The rotor core of our servo motor is 42 mm long and built from sheets; please draw the sheet. One shape must serve the whole core, 12 million a year.

It is pressed on a knurl of 16.06 mm on the shaft. Round it are bonded two rows of ten magnets, one row on each half of the core. A magnet's inner face has a radius of 11.75 mm and spans 32.4 degrees. To cancel cogging, the second row stands 3 degrees round from the first. The press has two guide pins for 1.6 mm holes, opposite each other at 9.9 mm from the axis.

Peak torque is 3.82 N m, top speed 6000 rpm. The magnets must find their places without a separate jig.

I stamp it from 0.35 mm M270-35A, the two halves being 60 sheets each, locked in the die by two half-sheared pegs 1.2 mm across. The 16 mm bore leaves 0.06 mm of grip on the knurl.

The rim is 23.5 mm across, to match the magnets. Magnets of 32.4 degrees at a pitch of 36 leave gaps of 0.74 mm. Ten ribs, 0.55 mm wide and 0.5 high, stand in these gaps and space the magnets with 0.19 mm of play.

The step needs no second tool. The ribs are turned 1.5 degrees from symmetry about the guide holes. When one half goes on back to front over the same two pins, its ribs lie 1.5 degrees the other way, and the rows differ by 3 degrees. The pegs sit at right angles to the guide holes, on the same circle.

CAD program (CadQuery, mm):

```python
"""Rotor lamination."""

import math
import cadquery as cq

SHEET = 0.35
PUNCH_R = 0.2
INTERLOCK_H = 0.2  # half-shears lock each sheet to the next
POLES = 10
SKEW = 3
CORE_D = 23.5
CORE_BORE = 16
CORE_RIB = (0.55, 0.5)  # width, height
CORE_HOLE_R = 9.9
CORE_HOLE_D = 1.6
CORE_INTERLOCK_D = 1.2


def polar(r, angle):
    return r * math.cos(math.radians(angle)), r * math.sin(math.radians(angle))


CORE_GUIDES = [polar(CORE_HOLE_R, a) for a in (0, 180)]
CORE_LOCKS = [polar(CORE_HOLE_R, a) for a in (90, 270)]


def interlocked(sheet, locks, diameter):
    """A sheet whose `locks` are sheared part of the way through: proud above, sunk below."""
    return (
        sheet.pushPoints(locks)
        .circle(diameter / 2)
        .extrude(SHEET + INTERLOCK_H)
        .pushPoints(locks)
        .circle(diameter / 2)
        .cutBlind(INTERLOCK_H)
    )


def rotor_disc():
    """The ribs round its rim space the magnets. They stand half the skew off the guide holes, so that two stacks, back to back on two pins, give the whole step."""
    ribs = (
        cq.Workplane("XY")
        .polarArray(CORE_D / 2, 180 / POLES + SKEW / 2, 360, POLES)
        .rect(2 * CORE_RIB[1], CORE_RIB[0])
        .extrude(SHEET)
        .edges("|Z")
        .fillet(PUNCH_R)
    )
    return (
        cq.Workplane("XY")
        .circle(CORE_D / 2)
        .circle(CORE_BORE / 2)
        .pushPoints(CORE_GUIDES)
        .circle(CORE_HOLE_D / 2)
        .extrude(SHEET)
        .union(ribs)
    )


result = interlocked(rotor_disc(), CORE_LOCKS, CORE_INTERLOCK_D)
```
